- Protects the rim of a wide-angle lens on a drone's camera, and spreads the load of the two screws that pull the camera into its housing.
- Seat: a flat pad, 20 x 23.2 mm, its two short edges rounded by 1.5 mm, centred on the lens. All heights are from this pad.
- Lens: 12.6 mm across, front edge 2.9 mm above the pad. Nothing may cut into its wide view.
- Screws: two M1.6 x 12 socket heads (head 3 mm across, 1.6 mm high), 18 mm apart along the pad's longer side. They pass 7 mm of housing and need about 3 mm of thread in the camera.
- The machine rolls against walls, so the lens should not be the first thing to touch.
- Stray light from nearby lamps must not reflect into the picture.
- One per machine, 25 a year.

The ring has to stand just proud of the lens without shading it. At 3.5 mm thick its face is 0.6 mm above the lens's edge, so a flat wall meets the ring first. The bore is 13 mm, 0.2 mm clear all round, and opens to 14 mm at the front with a 45 degree bevel for the wide view.

Two ears of 2.6 mm radius carry the screws and end flush with the pad. The heads sink 1.6 mm into counterbores, which leaves 1.9 mm of material under them. With 7 mm of housing, a 12 mm screw then has 3.1 mm in the camera.

It is printed in PA12, face up, and dyed black rather than painted. Dye stops reflections and adds no thickness in the small counterbores.

The model, in build123d:

```python
"""Lens ring."""

from build123d import *

LENS_RING_D = 20
LENS_RING_T = 3.5
LENS_D = 12.6
LENS_SCREWS = 18
EAR_R = 2.6

with BuildPart() as ring:
    with BuildSketch():
        Circle(LENS_RING_D / 2)
        with GridLocations(1, LENS_SCREWS, 1, 2):
            Circle(EAR_R)
    extrude(amount=LENS_RING_T)
    with Locations((0, 0, LENS_RING_T)):
        CounterSinkHole(LENS_D / 2 + 0.2, LENS_D / 2 + 0.7, counter_sink_angle=90)
        with GridLocations(1, LENS_SCREWS, 1, 2):
            CounterBoreHole(1, 1.65, 1.6)

result = ring.part
```
